- Two jobs on a robot's suspension arm: centre the foot of a hollow rubber spring, and end the arm's upward swing.
- Datum: the spring's seat on the arm, with a 10 mm H7 hole right through the 10 mm wall under it.
- The spring has a 20 mm bore and stands on the seat.
- Above, on the same axis, the end of a fixed M10 screw is 56.5 mm over the seat when the robot stands.
- The arm's pivot is 120 mm ahead of this axis and 55 mm above the seat. The swing must end 15° above the standing position.
- Load at the stop: 2.3 kN, half the loaded robot on one arm.
- Wet and gritty. Eight per robot, 80 a year.

The height follows from the swing. At 15° the seat has risen by about 33 mm and tilted, and a stop 24.2 mm tall then just meets the screw's end.

I turn it from C45 bar in one piece and zinc-plate it. The column is 14 mm thick: 2.3 kN gives 15 MPa over its section, and the top is still wide enough to meet the 10 mm screw although the tilt moves it 4 mm sideways. Round the column 3 mm stay free for the rubber, which bulges inward when squeezed.

At the foot a collar of 19.5 mm centres the spring's bore. It is 5 mm high and then tapers to the column, so the spring slides on easily. The 9 mm shank is 10.03 mm thick, a press fit in the H7 hole, so it needs no thread.

The part in build123d (millimetres):

```python
"""Bump stop."""

from functools import cache
from build123d import *

BUMP_H = 24.2


def profile(*corners):
    """Half a turned section through corners (radius, z) or (radius, z, chamfer)."""
    points = []
    for k, c in enumerate(corners):
        here = Vector(c[0], 0, c[1])
        near = [Vector(n[0], 0, n[1]) for n in (corners[k - 1], corners[(k + 1) % len(corners)])]
        points += [here + (n - here).normalized() * c[2] for n in near] if len(c) > 2 else [here]
    return Face(Wire.make_polygon(points))


@cache
def make_bump_stop():  # seats the spring's foot, and meets the spring's screw at the end of the travel
    with BuildPart() as stop:
        revolve(profile((0, -9), (5.015, -9, 0.5), (5.015, 0), (9.75, 0), (9.75, 5), (7, 8), (7, BUMP_H, 0.5), (0, BUMP_H)), Axis.Z)  # the shank is s6
    return stop.part


result = make_bump_stop()
```
